- Turns a wing servo's arm and its angle sensor. 30,000 a year.
- Heights from the lower bearing's underside.
- Bearings: 3 × 6, at 0–2; 5 × 8, at 10.2–12.2, which lifts off with the cover. Inner rings are 0.4 mm thick.
- Drive: 17-tooth pinion, module 0.3, 20°, shift +0.5, at 6.75 mm centres, teeth at 6.5–8.95. Below it an 8.7 mm wheel turns on the same axis.
- Sensor shaft from below: 1.5 mm, 1.1 over its flat, to height 4.3. A leaf spring 1.0 wide presses its back, seated 1.0 from the axis.
- Arm: 25-tooth spline, 4.9 mm, from 13.25; M2.5 × 5 screw, head seat at 16.1.
- Stops: two posts, radius 3.13–4.53, top at 3.35, faces 0.7 behind the axis; the deck between is at 2.0. Stop at ±90°.
- Angles at mid-travel, seen from the arm's end: pinion and the sensor's flat behind the axis; one arm, on a spline tooth, 37° clockwise from straight ahead.
- Load: 0.259 N m.

Teeth, spline, stop rib and a blind D-shaped socket must keep their angles to one another, so they belong in one piece. A hob running through the wheel would also cut the rib. Metal injection moulding in 16MnCr5 forms them all. Tapping, case-hardening of the teeth and grinding of both journals follow.

The wheel has 28 teeth and is 2.2 mm wide. Below it the shaft is about 1.9 mm in radius, which passes the neighbouring wheel with some 0.45 mm to spare. Shoulders meet only the inner rings. The journals are 0.004 mm under the bearing bores, so the cover can lift off.

The rib reaches down to 2.2 mm: 0.2 above the deck, with 1.15 mm of overlap on the posts.

Between wheel and arm, the weakest section in torsion is the spline's root, 4.3 mm over a 2.5 mm thread, at about 19 MPa. The socket has a funnel and a ramp to its flat, so the sensor's shaft finds its way in blind.

The part in CadQuery (millimetres):

```python
"""Output gear. Shaft, wheel, stop rib and spline in one piece, drawn with the journals as ground; the moulding needs stock there.

The lower bearing's underside, the brief's datum, is at z = 16 here; the arm's end is up, and straight ahead is +y.
"""

import cadquery as cq
from math import acos, cos, pi, radians, sin, sqrt, tan

DRAFT = 0.5
LEAD_IN = 0.3  # at the mouth of each seat
SEAM_Z = 17.2
MODULE = 0.3  # in every stage, as no finer hob is at hand
PRESSURE_ANGLE = 20
SLOW_BACKLASH = 0.012
OUTPUT_WHEEL = (28, -0.5, 1, SLOW_BACKLASH)  # teeth, shift, addendum, backlash
END_PLAY = 0.05  # at each of a pin's three thrust faces
HUB_PROUD = 0.1
WHEEL_GAP = 0.25
OUTPUT_GAP = 0.2
FAST_WHEEL_T = 0.7
FOURTH_WHEEL_T = 1.9
OUTPUT_WHEEL_T = 2.2
SECOND_PINION_L = 1.4
FIRST_Z = SEAM_Z + 0.2  # the underside of each wheel
SECOND_Z = FIRST_Z + FAST_WHEEL_T + WHEEL_GAP
FOURTH_Z = SECOND_Z + FAST_WHEEL_T + SECOND_PINION_L + END_PLAY + HUB_PROUD
OUTPUT_Z = FOURTH_Z + FOURTH_WHEEL_T + OUTPUT_GAP
LOWER_BEARING, LOWER_BEARING_Z = (3, 6, 2), 16  # MR63
UPPER_BEARING, UPPER_BEARING_Z = (5, 8, 2), 26.2  # MR85
LOWER_BEARING_TOP = LOWER_BEARING_Z + LOWER_BEARING[2]
RING_T, JOURNAL_PLAY, SHAFT_FLOAT = 0.4, 0.004, 0.15  # the shaft slides into both inner rings, so that the cover lifts off
SPLINE_TEETH, SPLINE_D, SPLINE_ROOT_D, SPLINE_Z, SHAFT_TOP = 25, 4.9, 4.3, 28.9, 31.2  # 25T spline of 5 mm micro servo horns
THREAD_D, THREAD_PITCH, THREAD_DEPTH, TAP_DRILL_DEPTH = 2.5, 0.45, 5, 6
STOP_RIB_W, STOP_RIB_R, STOP_RIB_Z = 1.4, 4.35, 18.2
HORN_ANGLE = 53
POT_SHAFT_D = 1.5
POT_FLAT = 1.1
POT_FLAT_Y = POT_SHAFT_D / 2 - POT_FLAT
SOCKET_DEPTH, SOCKET_PLAY, SOCKET_RAMP, KEYWAY_W, KEYWAY_Y = 6.25, 0.1, 1.8, 1.1, 1.0


def level(z):
    return cq.Workplane("XY", origin=(0, 0, z))


def polar(r, angle):
    return r * cos(angle), r * sin(angle)


def gear_outline(gear, z=0):
    """Involute teeth, the first one on +x; each flank is two arcs."""
    n, shift, addendum, backlash = gear
    alpha = radians(PRESSURE_ANGLE)
    tip = MODULE * (n / 2 + addendum + shift)
    base = MODULE * n / 2 * cos(alpha)
    root = MODULE * (n / 2 - 1.25 + shift)
    radii = [base + share * (tip - base) for share in (0, 0.1, 0.33, 0.65, 1)]

    def half(r):
        """Half the angle that a tooth takes up at the radius r."""
        involute = lambda a: tan(a) - a
        thickness = MODULE * (pi / 2 + 2 * shift * tan(alpha)) - backlash
        return thickness / (MODULE * n) + involute(alpha) - involute(acos(min(1, base / r)))

    outline = level(z).moveTo(*polar(root, -half(base)))
    for k in range(n):
        a, b = 2 * pi * k / n, 2 * pi * (k + 1) / n
        up = [polar(r, a - half(r)) for r in radii]
        down = [polar(r, a + half(r)) for r in reversed(radii)]
        outline = (
            outline.lineTo(*up[0])
            .threePointArc(up[1], up[2])
            .threePointArc(up[3], up[4])
            .threePointArc(polar(tip, a), down[0])
            .threePointArc(down[1], down[2])
            .threePointArc(down[3], down[4])
            .lineTo(*polar(root, a + half(base)))
            .threePointArc(polar(root, (a + b) / 2), polar(root, b - half(base)))
        )
    return outline.close()


def spline_outline(z):
    """The serration that the output shaft and the horn share."""
    step = 2 * pi / SPLINE_TEETH
    tooth = [(SPLINE_ROOT_D, -0.38), (SPLINE_D, -0.14), (SPLINE_D, 0.14), (SPLINE_ROOT_D, 0.38)]
    return level(z).polyline([polar(d / 2, (k + f) * step) for k in range(SPLINE_TEETH) for d, f in tooth]).close()


def flatted_outline(z, d):
    """The potentiometer's shaft or its socket, with the flat toward -y."""
    x = sqrt((d / 2) ** 2 - POT_FLAT_Y**2)
    return level(z).moveTo(x, POT_FLAT_Y).threePointArc((0, d / 2), (-x, POT_FLAT_Y)).close()


def seat(z, d, depth, lead=LEAD_IN, flare=0.5):
    """A round seat with a lead-in at its mouth z, flare times as wide as deep."""
    return (
        cq.Workplane("XZ")
        .polyline([(0, z), (d / 2 + lead * flare, z), (d / 2, z + lead), (d / 2, z + depth), (0, z + depth)])
        .close()
        .revolve(360, (0, 0, 0), (0, 1, 0))
    )


lower, upper = (LOWER_BEARING[0] - JOURNAL_PLAY) / 2, (UPPER_BEARING[0] - JOURNAL_PLAY) / 2
lower_collar, upper_collar = LOWER_BEARING[0] / 2 + RING_T, UPPER_BEARING[0] / 2 + RING_T
shaft = (
    cq.Workplane("XZ")
    .polyline([
        (0, LOWER_BEARING_Z), (lower - 0.15, LOWER_BEARING_Z), (lower, LOWER_BEARING_Z + LEAD_IN), (lower, LOWER_BEARING_TOP),
        (lower_collar, LOWER_BEARING_TOP), (lower_collar + 0.05, OUTPUT_Z), (upper_collar, OUTPUT_Z), (upper_collar, UPPER_BEARING_Z - SHAFT_FLOAT),
        (upper, UPPER_BEARING_Z - SHAFT_FLOAT), (upper, SPLINE_Z - LEAD_IN), (SPLINE_D / 2 + 0.01, SPLINE_Z), (0, SPLINE_Z),
    ])
    .close()
    .revolve(360, (0, 0, 0), (0, 1, 0))
)
wheel = gear_outline(OUTPUT_WHEEL, OUTPUT_Z).extrude(OUTPUT_WHEEL_T)
stop_rib = (
    level(OUTPUT_Z)
    .center(0, STOP_RIB_R / 2)
    .rect(STOP_RIB_W + 0.04, STOP_RIB_R)
    .extrude(STOP_RIB_Z - OUTPUT_Z, taper=DRAFT)
)
spline_l = SHAFT_TOP - SPLINE_Z
tip_cone = cq.Solid.makeCone(SPLINE_ROOT_D / 2 + spline_l + 0.1, SPLINE_ROOT_D / 2 + 0.1, spline_l, cq.Vector(0, 0, SPLINE_Z))
spline = (
    spline_outline(SPLINE_Z)
    .extrude(spline_l)
    .rotate((0, 0, 0), (0, 0, 1), HORN_ANGLE)
    .intersect(cq.Workplane(obj=tip_cone))
)
gear = shaft.union(wheel).union(stop_rib).union(spline)

# Socket, with the spring's keyway, a funnel at its mouth and a ramp up to its flat
socket = flatted_outline(LOWER_BEARING_Z, POT_SHAFT_D + 2 * SOCKET_PLAY).extrude(SOCKET_DEPTH)
keyway = level(LOWER_BEARING_Z).box(KEYWAY_W, KEYWAY_Y, SOCKET_DEPTH, centered=(True, False, False))
ramp = (
    cq.Workplane("YZ")
    .polyline([
        (POT_FLAT_Y - LEAD_IN, LOWER_BEARING_Z), (POT_FLAT_Y, LOWER_BEARING_Z + SOCKET_RAMP),
        (-POT_SHAFT_D, LOWER_BEARING_Z + SOCKET_RAMP), (-POT_SHAFT_D, LOWER_BEARING_Z),
    ])
    .close()
    .extrude(POT_SHAFT_D, both=True)
)
funnel = seat(LOWER_BEARING_Z, POT_SHAFT_D + 2 * SOCKET_PLAY, SOCKET_RAMP, flare=0.7).cut(ramp)
gear = gear.cut(socket).cut(keyway).cut(funnel)

thread = level(SHAFT_TOP).circle(THREAD_D / 2).extrude(-THREAD_DEPTH)
tap_drill = level(SHAFT_TOP).circle((THREAD_D - THREAD_PITCH) / 2).extrude(-TAP_DRILL_DEPTH)
result = gear.cut(thread).cut(tap_drill)
```
